Please design the insulation behind the rear wall of an incubator chamber. The wall is flat and 466 x 578 mm. Measure from its centre as seen from behind: x to the right, y up, depth from its rear face.

The chamber's other sides are already insulated. That insulation fills x = 230.5 to 280.5 on both sides, y = 285 to 335 above and 286.5 to 336.5 below, and it ends 3 mm ahead of the wall's rear face. Its open ends need covering.

Two devices sit on the wall. A temperature probe at (0, 264) has a 17 mm hexagon, and its lead leaves at a depth of 46 mm. A safety cut-out at (-100, 228) measures 32 x 17 mm, and its reset button must stay within reach from behind.

The whole chamber slides into the cabinet through an opening 590 mm wide. The cabinet's rear panel lies at a depth of 79 mm; keep 20 mm of that for wiring. Loss: 9 W at most with the wall 60 K above the room. Yearly need: 2,000.

A single rigid polyisocyanurate board, 556 x 668 x 50 mm, covers the wall and the ends of the insulation around it. Through the wall's own area it passes 0.025 x 0.466 x 0.578 / 0.05 x 60 = 8.1 W; 40 mm would pass 10.1 W. At 50 mm there are still 29 mm behind it for wiring.

The board overlaps the side insulation by 47.5 of its 50 mm. It stops 2.5 mm short of the outer faces, so it never decides whether the chamber fits through the opening.

Each device gets its own window, which keeps the uncovered area small. The probe's is 24 mm square and leaves about 2 mm round the hexagon's corners. The cut-out's is 40 x 24 mm, with 4 mm free at each end, and the reset button is reached through it. Both have 8 mm corner radii for a router bit. The board is cut from stock, without dedicated tools.

CAD program (FreeCAD, mm):

```python
"""Back insulation."""

import FreeCAD as App
import Part
from FreeCAD import Vector

ROOM_W = 456
ROOM_H = 568
ROOM_Z = 462
PROBE_Z = 726
CUTOUT_AT = (100, 690)
LAGGING = 50
WINDOW_R = 8
BACK_LAGGING = (ROOM_W + 2 * LAGGING, ROOM_H + 2 * LAGGING, LAGGING, (0, PROBE_Z - ROOM_Z, 24, 24), (-CUTOUT_AT[0], CUTOUT_AT[1] - ROOM_Z, 40, 24))


def lagging(width, length, t, *windows):
    slab = Part.makeBox(width, length, t, Vector(-width / 2, -length / 2, 0))
    for x, y, w, h in windows:
        window = Part.makeBox(w, h, t + 2, Vector(x - w / 2, y - h / 2, -1))
        corners = [e for e in window.Edges if e.BoundBox.ZLength > t]
        slab = slab.cut(window.makeFillet(WINDOW_R, corners))
    return slab


result = lagging(*BACK_LAGGING)
Part.show(result)
```
